- Holds a belt anchor block in front of a slide housing.
- Datum: the housing's front face, the underside of the anchor block, and the housing's middle.
- Housing: solid aluminium for threads between 3 and 15 mm below the datum height. From 3 mm below upward, a cover strip 3 mm thick stands in front of the datum face; it must come off with this part in place.
- Anchor block: two M3 screws from above, 24 mm left and 2 mm right of the middle, 16 mm in front.
- Belt: pulls left or right with up to 45 N, 31 mm in front and 4 mm up.
- Below: a fixed roof, 21.5 mm down at the lowest position, begins 20 mm in front.
- Hoses and fittings block a screwdriver from the front between 75 mm left and 5 mm right.
- Yearly need: 60.

The belt pulls 31 mm in front of the housing, which twists the bracket: 45 N x 31 mm = 1.4 N m. Two M4 screws 180 mm apart take that with about 8 N each, and both lie outside the hoses. This makes the bracket long, 190 mm, but it needs only two holes in the housing.

The section is an angle, 5 mm thick. One leg lies on the housing and ends 17 mm down. The other reaches 23 mm forward and gives the M3 screws 4.5 mm of thread.

The rear top edge is rebated 3.5 mm deep and 3.5 mm down. The cover strip stands in that rebate with 0.5 mm of air, and can be drawn out endwise while the belt stays anchored. The angle is milled from 6061 bar, as a folded sheet could not have the rebate.

The model, in CadQuery:

```python
"""Anchor bracket."""

import cadquery as cq

BOTH = (-1, 1)
CLEARANCE = {2: 2.4, 2.5: 2.9, 3: 3.4, 4: 4.5, 5: 5.5, 6: 6.6}
STRIP_T = 3

LOWER_AT = cq.Vector(0, 5, 101.5)
BODY_H = 77
STRIP_AT = LOWER_AT + cq.Vector(0, 0, BODY_H)
BRACKET_AT, BRACKET_L, BRACKET_T, BRACKET_W, BRACKET_H = cq.Vector(0, LOWER_AT.y, 181.5), 190, 5, 23, 17
BRACKET_REBATE, BRACKET_STEP = STRIP_T + 0.5, STRIP_AT.z - 0.5 - BRACKET_AT.z  # room for the lower strip
BRACKET_SCREWS = [(90 * s, 170 - BRACKET_AT.z) for s in BOTH]  # M4, (x, z)
ANCHOR_SCREWS = [(x, -11 - BRACKET_AT.y) for x in (-24, 2)]  # M3, (x, y)

t, step = BRACKET_T, BRACKET_STEP
bracket = (
    cq.Workplane("YZ")
    .polyline([(0, -BRACKET_H), (0, step), (-BRACKET_REBATE, step), (-BRACKET_REBATE, 0), (-BRACKET_W, 0), (-BRACKET_W, -t), (-t, -t), (-t, -BRACKET_H)])
    .close()
    .extrude(BRACKET_L / 2, both=True)
)

# Clearance holes for the bracket screws
bracket = (
    bracket.copyWorkplane(cq.Workplane("XZ", origin=(0, -t, 0)))
    .pushPoints(BRACKET_SCREWS)
    .hole(CLEARANCE[4])
)

# Tapped through holes for the anchor screws
bracket = (
    bracket.copyWorkplane(cq.Workplane("XY"))
    .pushPoints(ANCHOR_SCREWS)
    .hole(3)
)

result = bracket
```
